- Body of a sensor that looks for a cube from a robot's mast. It holds a circuit board behind a dark window.
- Datum: the middle of the window's rear face, z = 0; z points backward.
- Window: polycarbonate, round-ended, 55 x 24 mm. Its lip lies 1.55 mm inside that outline and reaches in 1.5 mm. The joint is permanent.
- Board: 38 x 18 x 1.6 mm, with two holes at x = ±13, y = 5.5 for 2.2 x 6.5 mm tapping screws. On its back stands a jack, 13.2 x 12.6 mm, whose mouth is 14 mm behind the board.
- Mast: two upright beams, 7.6 mm wide, centred on x = ±16, from z = 18.1 to 25.9. Their 4.9 mm holes at y = -2 take standard snap pins that reach 8 mm into this part.
- Plug: 9.65 mm wide and 6.6 mm high, centred on x = y = 0; its latch lies below and reaches to y = -5.6. It pushes with about 20 N.
- Indoors; 50,000 a year.

The window is polycarbonate and must stay on for good, so the housing is moulded in polycarbonate too and the two are welded along the rim.

The front follows the window's outline and is 14 mm deep, with walls of 1.5 mm. The jack needs more depth, but the mast's beams leave only 24.4 mm between them. A box 23 mm square therefore runs on between the beams to 23.2 mm. An opening of 10.6 x 9.6 mm in its end lets the plug in.

The board rests on two posts, 4.5 mm across, and screws hold it against the plug's push. Its back lies 7.6 mm behind the rim, so the jack's mouth comes within 0.1 mm of the end wall.

Two bosses, 8 mm across, carry the pin holes. They end 0.2 mm short of the beams. The core forms the inside and the cavity the skin, without slides.

The part in CadQuery (millimetres):

```python
"""Infrared housing."""

import math
import cadquery as cq

PITCH = 8
THICK = 7.8
WIDE = 7.6
HOLE, HOLE_LEAD = 4.9, 0.1
COUNTERBORE = 5.7
LAND = 3  # from the middle of a hole to the floor of its counterbore
DRAFT = 0.6
PIN_RIB_LENGTH = 3.2
LEAN = math.tan(math.radians(DRAFT))


def turned(points):
    """A solid of revolution about z through (r, z) points."""
    return cq.Workplane("XZ").polyline(points).close().revolve(360, (0, 0, 0), (0, 1, 0))


def blended(sketch, z0, z1, r):
    """A prism whose far edge is rounded."""
    return (
        cq.Workplane("XY", origin=(0, 0, z0))
        .placeSketch(sketch)
        .extrude(z1 - z0, taper=DRAFT)
        .faces(">Z")
        .edges()
        .fillet(r)
    )


WALL, SHELL_BLEND = 1.5, 1
COVE = WALL / 2  # the radius where two walls meet
SCREW_PILOT = 1.7
SCREW_POST = 4.5
PCB = 1.6

IR_WIDTH, IR_HEIGHT, IR_DEPTH, IR_BOX, IR_BOX_DEPTH = 55, 24, 14, 23, 23.2
IR_PINS, IR_PIN_LEVEL = [(x * PITCH, -2) for x in (-2, 2)], 14
IR_BOARD_LEVEL = 6
IR_POSTS = [(x, 5.5) for x in (-13, 13)]


def ir_outline(inset=0):
    return cq.Sketch().slot(IR_WIDTH - IR_HEIGHT, IR_HEIGHT - 2 * inset)


def ir_box(inset=0):
    side = IR_BOX - 2 * inset
    return cq.Sketch().rect(side, side).vertices().fillet(2.5 - inset)


body = blended(ir_outline(), 0, IR_DEPTH, SHELL_BLEND).union(
    blended(ir_box(), 0, IR_BOX_DEPTH, SHELL_BLEND)
)

# the foot of each step is rounded
reach = IR_BOX / 2 + 0.1
body = body.edges(
    cq.selectors.BoxSelector(
        (-reach, -reach, IR_DEPTH - 0.01), (reach, reach, IR_DEPTH + 0.01)
    )
).fillet(COVE)

# the room inside
body = body.cut(blended(ir_outline(WALL), -0.5, IR_DEPTH - WALL, COVE))
body = body.cut(blended(ir_box(WALL), -0.5, IR_BOX_DEPTH - WALL, COVE))

# screw posts
top = IR_BOARD_LEVEL + PCB
posts = (
    cq.Workplane("XY", origin=(0, 0, top))
    .pushPoints(IR_POSTS)
    .circle(SCREW_POST / 2)
    .extrude(IR_DEPTH - 0.5 - top, taper=-DRAFT)
)
body = body.union(posts)

# bosses round the pin holes
boss_radius, half = WIDE / 2 + 0.2, THICK / 2
boss = turned([
    (0, IR_PIN_LEVEL - half),
    (boss_radius - half * LEAN, IR_PIN_LEVEL - half),
    (boss_radius, IR_PIN_LEVEL),
    (boss_radius - half * LEAN, IR_PIN_LEVEL + half),
    (0, IR_PIN_LEVEL + half),
])
for x, y in IR_PINS:
    body = body.union(boss.translate((x, y, 0)))

# screw pilots
pilot_length = IR_DEPTH - 1 - (top - 0.5)
pilots = (
    cq.Workplane("XY", origin=(0, 0, top - 0.5))
    .pushPoints(IR_POSTS)
    .circle((SCREW_PILOT - 0.06) / 2 + pilot_length * LEAN)
    .extrude(pilot_length, taper=DRAFT)
)
body = body.cut(pilots)

# pin holes, straight only where the pin's ribs grip
r, mouth = HOLE / 2, COUNTERBORE / 2
pin_hole = turned([
    (0, IR_PIN_LEVEL - PITCH - 0.5),
    (mouth + 0.08, IR_PIN_LEVEL - PITCH - 0.5),
    (mouth, IR_PIN_LEVEL - LAND),
    (r + HOLE_LEAD, IR_PIN_LEVEL - LAND),
    (r, IR_PIN_LEVEL - PIN_RIB_LENGTH / 2),
    (r, IR_PIN_LEVEL + PIN_RIB_LENGTH / 2),
    (r + HOLE_LEAD, IR_PIN_LEVEL + LAND),
    (mouth, IR_PIN_LEVEL + LAND),
    (mouth + 0.02, IR_PIN_LEVEL + 0.6 * PITCH),
    (0, IR_PIN_LEVEL + 0.6 * PITCH),
])
for x, y in IR_PINS:
    body = body.cut(pin_hole.translate((x, y, 0)))

# window in the top of the box
window = (
    cq.Workplane("XY", origin=(0, -1.1, IR_BOX_DEPTH + 0.5))
    .rect(10.6, 9.6)
    .extrude(-(WALL + 0.5), taper=DRAFT)
)
result = body.cut(window)
```
